The drone's flight electronics ride on a removable deck over the hub's top plate. Datum: plate centre, top face, y toward the tail, z up.

- Plate: M3 threads at (±61, ±51); 3.4 mm locating holes at (42, 53) and (-30, -53).
- Flight controller and receiver: each on a foam pad 19 wide, 44 long, at y = 25 and y = -37. The receiver is 23 x 46 mm.
- GPS: two 6 mm posts at (±13, 72), standing at z = 2. Its 3 mm lead runs forward at x = 27.
- A harness with a plug 20 mm wide and 4.6 mm thick comes up through a 24 x 7 mm slot at (1.7, 62.5) and must be held there.
- A power plug occupies x below -67 from y = 17 to 41.

If the craft tips over, the GPS takes 30 N along y at z = 56. 20 a year; dry, full sun.

A thin tray with ribs is stiff enough here and prints without support: skin on the bed, everything else upward. Printed PETG needs no tooling; how it holds up in full sun is to be tested.

The skin is 1.6 mm, with cross bars 9 mm high. They are cut back to a channel 26 mm wide where controller and receiver sit. Four corner posts take the screws on a 4 mm floor. Two dowels at unlike places mean that the deck fits one way only.

The tip-over governs the tail. The GPS posts stand in 12 mm bosses, gripped over 8 mm, on a tongue behind the rear rim. Two ribs of 5 x 9 mm carry it: 30 N x 56 mm over both is about 12 MPa.

The harness slot repeats the plate's, and a small headed post behind it takes a cable tie. A notch in the rear rim lets the GPS lead through.

CAD program (CadQuery, mm):

```python
"""Deck."""

import cadquery as cq

M3_CLEAR = 3.4
LEAD_IN = 0.4
PLAY = 0.3  # between a printed piece and what goes into it
DOWEL_D = 3
DOWEL_DEPTH = 5
DECK_L, DECK_W = 132, 112
DECK_SKIN = 1.6
BAR_H = 9
BAR_W = 3
BAR_Y = (-30, -6, 24)
RIM_Y = 53
RIM_W = 6
SIDE_H = 6
CHANNEL_W = 26
DECK_SCREWS = [(sx * 61, sy * 51) for sx in (-1, 1) for sy in (-1, 1)]
POST_D, POST_H = 16, 11
MID_POST_X, MID_POST_D = 63, 13
POST_BORE = 7.4
POST_FLOOR = 4
DECK_DOWELS = [(42, RIM_Y), (-30, -RIM_Y)]  # unlike, so that the deck goes on one way only
HARNESS_SLOT = (24, 7)  # passes the harness plug
HARNESS_POST = (6, 4, 9)  # the harness is tied to it
GPS_Y = 72
GPS_LEAD_X = 27
GPS_LEAD_Z = 6  # floor of its notch in the rim
STAND_X = 13
STAND_BOSS_D = 12
STAND_FLOOR = 2
MAST_D = 6
TONGUE_RIB_X, TONGUE_RIB_W = 17.5, 5
CASE_Y = 25
CASE_W = 19
FC_T = 1.6
FC_BOSS_H = 7.6
FC_X = FC_BOSS_H - CASE_W / 2
FC_PORT_H = 4
HARNESS_AT = (FC_X + FC_T + FC_PORT_H / 2, 62.5)
RECEIVER_Y = -37
RECEIVER = (23, 46, 15)
GPS_LEAD_D = 3
HARNESS_POST_AT = (HARNESS_AT[0], HARNESS_AT[1] + HARNESS_SLOT[1] / 2)

stand = [(side * STAND_X, GPS_Y) for side in (-1, 1)]
middles = [(side * MID_POST_X, 0) for side in (-1, 1)]

tongue = (  # tongue for the GPS stand
    cq.Workplane("XY")
    .center(0, GPS_Y / 2 + STAND_BOSS_D / 4)
    .rect(2 * STAND_X + STAND_BOSS_D + 2, GPS_Y + STAND_BOSS_D)
    .extrude(DECK_SKIN)
    .edges("|Z")
    .fillet(STAND_BOSS_D / 2)
)
harness_slot = cq.Workplane("XY").center(*HARNESS_AT).slot2D(*HARNESS_SLOT).extrude(DECK_SKIN)
deck = cq.Workplane("XY").rect(DECK_L, DECK_W).extrude(DECK_SKIN).union(tongue).cut(harness_slot)

# side bars
side_bars = cq.Workplane("XY").rarray(DECK_L - BAR_W, 1, 2, 1).rect(BAR_W, DECK_W).extrude(SIDE_H)

# cross bars, cut back for receiver and flight controller
channels = (
    cq.Workplane("XY")
    .pushPoints([(0, RECEIVER_Y), (0, CASE_Y)])
    .rect(CHANNEL_W, RECEIVER[1])
    .extrude(BAR_H)
)
ribs = (  # ribs that carry the tongue
    cq.Workplane("XY")
    .center(0, (RIM_Y + GPS_Y) / 2)
    .rarray(2 * TONGUE_RIB_X, 1, 2, 1)
    .rect(TONGUE_RIB_W, GPS_Y - RIM_Y)
    .extrude(BAR_H)
)
cross_bars = (
    cq.Workplane("XY")
    .rarray(1, 2 * RIM_Y, 1, 2)
    .rect(DECK_L, RIM_W)
    .extrude(BAR_H)
    .union(ribs)
    .union(cq.Workplane("XY").pushPoints([(0, y) for y in BAR_Y]).rect(DECK_L, BAR_W).extrude(BAR_H))
    .cut(channels)
)
gps_notch = cq.Workplane("XY", origin=(GPS_LEAD_X, RIM_Y, GPS_LEAD_Z)).box(
    GPS_LEAD_D + 1, RIM_W, BAR_H, centered=(True, True, False)
)
deck = deck.union(side_bars).union(cross_bars).cut(gps_notch)

width, depth, height = HARNESS_POST
harness_post = (  # its head keeps the tie on
    cq.Workplane("YZ", origin=(*HARNESS_POST_AT, 0))
    .polyline([(0, 0), (depth, 0), (depth, height - 2), (depth + 1, height - 1), (depth + 1, height), (0, height)])
    .close()
    .extrude(width / 2, both=True)
)
deck = deck.union(harness_post)

for places, d, h in ((DECK_SCREWS, POST_D, POST_H), (middles, MID_POST_D, POST_H - 1), (stand, STAND_BOSS_D, POST_H - 1)):
    posts = cq.Workplane("XY").pushPoints(places).circle(d / 2).extrude(h).edges(">Z").chamfer(2 * LEAD_IN)
    deck = deck.union(posts)

deck = (
    deck.copyWorkplane(cq.Workplane("XY", origin=(0, 0, POST_H)))
    .pushPoints(DECK_SCREWS)
    .cboreHole(M3_CLEAR, POST_BORE, POST_H - POST_FLOOR)
)
deck = deck.cut(
    cq.Workplane("XY", origin=(0, 0, DECK_SKIN)).pushPoints(middles).circle(POST_BORE / 2).extrude(POST_H)
)
deck = (
    deck.copyWorkplane(cq.Workplane("XY", origin=(0, 0, POST_H - 1)))
    .pushPoints(stand)
    .cskHole(MAST_D + PLAY, MAST_D + PLAY + 2 * LEAD_IN, 82, POST_H - 1 - STAND_FLOOR)
)
underside = cq.Plane(origin=(0, 0, 0), xDir=(1, 0, 0), normal=(0, 0, -1))  # its y runs along -Y
deck = (
    deck.copyWorkplane(cq.Workplane(underside))
    .pushPoints([(x, -y) for x, y in DECK_DOWELS])
    .cskHole(DOWEL_D + PLAY, DOWEL_D + PLAY + 2 * LEAD_IN, 82, DOWEL_DEPTH)
)

result = deck
```
